Three small tension springs return the latches and the half shaft of a circuit breaker. Each hooks onto a post that stands out from a steel partition, and one design should serve all three.

- Datum: the partition's face on the spring's side.
- The springs' hooks sit 14, 15.5 and 27 mm from that face. They are bent from wire of 1 to 1.4 mm for a 6 mm post, and must not slip off the end.
- The partitions are 3 mm thick at one place and 4 mm at the other two, each with a 5 mm hole.
- The posts go in after the frame has been welded and powder coated.
- The strongest spring hooks on at 27 mm and pulls square to the post: 3.7 N/mm x 15.1 mm = 56 N. It works 10,000 times.
- Indoor use; 3,000 posts a year.

The frame is already coated when the posts go in, so they are pressed rather than welded. I turn them from free-cutting steel bar, which suits 3,000 small pieces a year, and zinc plate them.

The spigot is 5.06 mm for a 5 mm hole and 4 mm long. It fills the thicker sheets and stands 1 mm out behind the thin one. The 6 mm shank forms a shoulder that stops on the sheet.

The shank is 31 mm long, enough for the hook at 27 mm, and the nearer two use the same post. An 8 mm head, 2 mm thick, stops a hook that creeps outward.

The weakest section is the spigot at the sheet's face. The strongest spring bends it with 56 x 27 = 1,510 N mm, which gives 119 N/mm². This steel bears that with a good margin.

The model, in FreeCAD:

```python
"""Spring post."""

import FreeCAD as App
import Part
from FreeCAD import Vector

FRAME_T = 4
POST_D = 6


def stepped(start, *steps, lead_in=0.5):
    """The profile of a shaft from steps (diameter, end), with both ends chamfered."""
    corners, at = [], start
    for diameter, end in steps:
        corners += [(diameter / 2, at), (diameter / 2, end)]
        at = end
    first, last = corners[0][0], corners[-1][0]
    return [(0, start), (first - lead_in, start), (first, start + lead_in), *corners[1:-1], (last, at - lead_in), (last - lead_in, at), (0, at)]


def make_spring_post():
    profile = stepped(-FRAME_T, (5.06, 0), (POST_D, 31), (8, 33), lead_in=0.3)
    points = [Vector(r, 0, z) for r, z in profile]
    face = Part.Face(Part.makePolygon(points + points[:1]))
    return face.revolve(Vector(0, 0, 0), Vector(0, 0, 1), 360)


result = make_spring_post()
Part.show(result)
```
